- Top member of a six-legged walking robot's body. It ties six hips together and carries the leg drives.
- Datum: centre line x = 0, middle hip row y = 0, underside z = 0, nose toward −y.
- Below: hip pins, 4.97 mm with M3-tapped ends, at x ±44, y −170, 0 and 170. They must locate this part. M3-tapped spacers at (0, −221), (0, 266), (±43, −206), (±44.5, −57), (±44.5, 113), (±35, 266).
- On top: servo supports at x ±34.5, 23.7 mm before and behind each row, each with two M3 threads 9 mm apart along y. Brackets held by M3 screws from above at x ±45.5, 44 and 88 mm behind each row.
- Passing through: four battery holders, 29 × 46 mm, at (±21.5, ±85); servo leads at x ±34, 43 to 48 mm from each row, and near (±32, −210); battery leads at x ±33, 52 mm behind the front and middle rows, and near (−36, −210).
- A middle hip pushes up with 90 N walking. With its drive stalled: 420 N up with the leg low; 310 N up and 510 N sideways with it raised.
- 20 a year; weight matters.

The part is a flat frame with many accurate holes, so I laser cut it from 4.76 mm 6061-T6 plate, 501 × 101.6 mm, then drill, tap and pocket it.

Each hip pin enters a pilot 5.05 mm wide and 1.9 mm deep in the underside. The pin floats by 0.08 mm, so the pilots must lie true to 0.07 mm, and all six are cut from one zero. A rung 16 mm wide crosses the deck at each hip row.

The battery openings are 32.5 × 48 mm. That leaves room for 0.7 mm rubber edging and 0.3 mm at each end of a holder. Wider notches before and behind the rows pass the leads.

Spacer and hip screws are countersunk from above, and support screws from below. The bracket holes are tapped through the full plate.

Pockets from below leave a 0.8 mm skin and 1.5 mm rims. The metal stays whole round every hip and screw.

CAD program (FreeCAD, mm):

```python
"""Upper deck."""

import FreeCAD as App
import Part
from FreeCAD import Vector

IN_3_16 = 4.76
IN_5_8 = 15.875
M3_CLEAR, M3_SINK = 3.4, 6.72  # for ISO 10642 M3
LEAD_IN = 0.3
DECK_W, DECK_T, DECK_GAP = 101.6, IN_3_16, 22.2
DECK_TOP = DECK_GAP + DECK_T
NOSE_Y, TAIL_Y = -227, 274
HIP_X, HIP_PITCH = 44, 170
STATIONS = (-HIP_PITCH, 0, HIP_PITCH)
BAYS = (-HIP_PITCH / 2, HIP_PITCH / 2)
WINDOW_FRONT, WINDOW_REAR = -215, 257
UPPER_WINDOW_W, UPPER_WINDOW_R, HIP_RUNG_W = 55, 3, 16
NOTCH_W, NOTCH_FROM, NOTCH_TO, NOSE_NOTCH_L = 77, 39, 55, 11  # ways for the leads
BAY_RIB_W, BAY_W, BAY_L, BAY_R = 12, NOTCH_W, 48, 2  # openings round the battery holders
POCKET_RIM, POCKET_FLOOR, POCKET_R, HIP_BOSS, SCREW_BOSS = 1.5, 0.8, 4.2, 7, 4.5
TAIL_SPACER_X, TAIL_SPACER_Y = 35, 266
SPACERS = [(0, -221), (0, TAIL_SPACER_Y), *[(s * x, y) for s in (1, -1) for x, y in ((43, -206), (44.5, -57), (44.5, 113), (TAIL_SPACER_X, TAIL_SPACER_Y))]]
HIP_PILOT_D, HIP_PILOT_H, HIP_SCREW_HOLE = 5.05, 1.9, 3.2
SWING_Z = 11.2
SERVO_L = 59
SERVO_W = 29
SERVO_FLANGE_Z = 40
SERVO_MID = (SERVO_L - SERVO_W) / 2
EAR_X = 34.5
HORN_Z = DECK_TOP + SERVO_FLANGE_Z - SWING_Z
SWING_Y = 51
BLOCK_L = IN_5_8
BLOCK_Y = HORN_Z - SERVO_FLANGE_Z + BLOCK_L / 2
BLOCK_FEET = (-4.5, 4.5)
BRACKET_Y = SWING_Y + SERVO_MID
BRACKET_SCREW_X = 45.5
BRACKET_SCREWS = (-22, 22)
Z = Vector(0, 0, 1)

HIPS = [(s * HIP_X, y) for s in (1, -1) for y in STATIONS]
BLOCKS = [(s * EAR_X, y + k * BLOCK_Y) for y in STATIONS for k in (-1, 1) for s in (1, -1)]
BLOCK_SCREWS = [(x, y + foot) for x, y in BLOCKS for foot in BLOCK_FEET]
BRACKET_FIXINGS = [(s * BRACKET_SCREW_X, y + BRACKET_Y + k) for s in (1, -1) for y in STATIONS for k in BRACKET_SCREWS]


def plate(x, y, width, length, height):
    """Box standing on z = 0 with its middle at x, y."""
    return Part.makeBox(width, length, height, Vector(x - width / 2, y - length / 2, 0))


def round_corners(shape, radius):
    """Fillet all the upright edges."""
    return shape.makeFillet(radius, [e for e in shape.Edges if e.BoundBox.ZLength > 1])


def countersunk(point, direction, radius, sink_radius, depth=DECK_T):
    """Hole with a 90 degree countersink at the point."""
    hole = Part.makeCylinder(radius, depth, point, direction)
    sink = Part.makeCone(sink_radius, radius, sink_radius - radius, point, direction)
    return hole.fuse(sink)


def deck_outline():
    outline = plate(0, (NOSE_Y + TAIL_Y) / 2, DECK_W, TAIL_Y - NOSE_Y, DECK_T)
    windows = []
    for y in STATIONS:
        for way in (-1, 1):
            near, far = y + way * HIP_RUNG_W / 2, max(y + way * NOTCH_TO, WINDOW_FRONT)
            notch = NOSE_NOTCH_L if far == WINDOW_FRONT else NOTCH_TO - NOTCH_FROM
            end = WINDOW_REAR if far > HIP_PITCH else far
            window = plate(0, (near + end) / 2, UPPER_WINDOW_W, abs(end - near), DECK_T)
            window = window.fuse(plate(0, far - way * notch / 2, NOTCH_W, notch, DECK_T)).removeSplitter()
            windows.append(round_corners(window, UPPER_WINDOW_R))
    for s in (1, -1):
        for y in BAYS:
            bay = plate(s * (BAY_W + BAY_RIB_W) / 4, y, (BAY_W - BAY_RIB_W) / 2, BAY_L, DECK_T)
            windows.append(round_corners(bay, BAY_R))
    return outline.cut(windows)


def deck_pockets():
    """Middle, width and length of each pocket; the metal stays whole round every hip and screw."""
    rail_in, rims = NOTCH_W / 2, 2 * POCKET_RIM
    screws = {y for x, y in SPACERS + BRACKET_FIXINGS if x > rail_in}
    bosses = sorted([*[(y, HIP_BOSS) for y in STATIONS], *[(y, SCREW_BOSS) for y in screws], (TAIL_Y, POCKET_RIM)])
    pairs = [((rail_in + DECK_W / 2) / 2, (a + after + b - before) / 2, DECK_W / 2 - rail_in - rims, b - before - a - after) for (a, after), (b, before) in zip(bosses, bosses[1:])]
    pairs.append((TAIL_SPACER_X / 2, (WINDOW_REAR + TAIL_Y) / 2, TAIL_SPACER_X - 2 * SCREW_BOSS, TAIL_Y - WINDOW_REAR - rims))
    strip_x, strip_w, strip_from = (UPPER_WINDOW_W / 2 + POCKET_RIM + rail_in) / 2, rail_in - UPPER_WINDOW_W / 2 - POCKET_RIM, HIP_PITCH + NOTCH_TO + POCKET_RIM
    pairs += [(strip_x, y, strip_w, 2 * (BLOCK_Y + BLOCK_FEET[0] - SCREW_BOSS)) for y in STATIONS] + [(strip_x, (strip_from + WINDOW_REAR) / 2, strip_w, WINDOW_REAR - strip_from)]
    middle = [(0, y, 2 * (HIP_X - HIP_BOSS), HIP_RUNG_W - rims) for y in STATIONS] + [(0, y, BAY_RIB_W - rims, HIP_PITCH - 2 * NOTCH_TO - rims) for y in BAYS]
    return [(s * x, y, w, length) for s in (1, -1) for x, y, w, length in pairs] + middle


deck = deck_outline()
deck = deck.cut([round_corners(plate(x, y, width, length, DECK_T - POCKET_FLOOR), POCKET_R) for x, y, width, length in deck_pockets()])
deck = deck.removeSplitter()
deck = deck.cut([countersunk(Vector(x, y, DECK_T), -Z, M3_CLEAR / 2, M3_SINK / 2) for x, y in SPACERS])
deck = deck.cut([countersunk(Vector(x, y, 0), Z, M3_CLEAR / 2, M3_SINK / 2) for x, y in BLOCK_SCREWS])
deck = deck.cut([countersunk(Vector(x, y, DECK_T), -Z, HIP_SCREW_HOLE / 2, M3_SINK / 2) for x, y in HIPS])
deck = deck.cut([countersunk(Vector(x, y, 0), Z, HIP_PILOT_D / 2, HIP_PILOT_D / 2 + LEAD_IN, HIP_PILOT_H) for x, y in HIPS])
deck = deck.cut([Part.makeCylinder(3 / 2, DECK_T, Vector(x, y, 0)) for x, y in BRACKET_FIXINGS])

result = deck.removeSplitter()
Part.show(result)
```
